Design the bridge that carries a switch box above a turning actuator spindle. Box and bridge come off together, by bolts reached from the two sides.

Heights are from the actuator's top, widths from the spindle's axis. Two uprights, 48 mm wide, have their inner faces 28.5 mm out on either side. Each has two 5.5 mm holes, 18 mm up and 15 mm either side of the middle. Their feet are slotted, so each upright can slide 0.5 mm further out before its foot is screwed tight.

The box rests 32 mm up on four bosses with M6 threads, on a 50 mm circle at 45 degrees. Its 10 mm shaft comes down through the middle to the spindle. A clip on the shaft, 18.5 mm across, ends 32.8 mm up.

Below, the spindle reaches 20 mm up and wears a cap 45 mm in diameter. Keep clear of both.

A 100 N pull on the box, 75 mm up, loads an M6 bolt with up to 86 N, up or down. Wet, dusty plant rooms; 3,000 a year.

Two uprights and a flat seat above them ask for a U, so I bend one from 2 mm DC01 sheet, laser cut and painted. It is 57 mm over the legs, to fit between the uprights, and 48 mm wide. That leaves no play for paint or the bends, so the uprights are slid out to let it in, and their feet are screwed tight only once it is bolted to them.

The bolts are reached from outside, so nothing inside should need holding. The legs' 6.4 mm holes therefore take M5 nuts pressed in from inside. The legs end 10 mm above the actuator, which leaves 4.8 mm of steel below each hole.

The seat has four 6.6 mm holes for the box's M6 bolts. Their heads hang down to 26 mm, 6 mm above the spindle. The middle hole is 20 mm, wider than the shaft's clip, which turns only 0.8 mm above the sheet.

Each box bolt sits 9.8 mm in from the leg. Half the seat, less its hole, is 17.4 mm wide, so 86 × 9.8 / (17.4 × 2²/6) = 73 MPa, well under the steel's yield.

The part in CadQuery (millimetres):

```python
"""Bracket bridge."""

from math import cos, radians, sin
import cadquery as cq

SHEET, BEND_R, BRIDGE_X, BRIDGE_W, BRIDGE_H, BRIDGE_LEG, SIDE_SCREW_Z = 2, 2, 28.5, 48, 32, 22, 18
CLINCH_HOLE = 6.4  # self-clinching nut M5
BRACKET_Y = 15
BOX_FEET = 50


def polar(r, angle):
    return r * cos(radians(angle)), r * sin(radians(angle))


def four(circle):
    return [polar(circle / 2, a) for a in range(45, 360, 90)]


def rounded_block(length, height, radius):
    return (
        cq.Workplane("XY", origin=(0, 0, low))
        .box(length, BRIDGE_W, height, centered=(True, True, False))
        .edges("|Y and >Z")
        .fillet(radius)
    )


SIDE_SCREWS = [(y, SIDE_SCREW_Z) for y in (-BRACKET_Y, BRACKET_Y)]

low = BRIDGE_H - BRIDGE_LEG
result = (
    rounded_block(2 * BRIDGE_X, BRIDGE_LEG, BEND_R + SHEET)
    .cut(rounded_block(2 * (BRIDGE_X - SHEET), BRIDGE_LEG - SHEET, BEND_R))
    .copyWorkplane(cq.Workplane("XY", origin=(0, 0, BRIDGE_H)))
    .pushPoints([(0, 0)])
    .hole(20)
    .pushPoints(four(BOX_FEET))
    .hole(6.6)
    .copyWorkplane(cq.Workplane("YZ", origin=(BRIDGE_X, 0, 0)))
    .pushPoints(SIDE_SCREWS)
    .hole(CLINCH_HOLE)
)
```
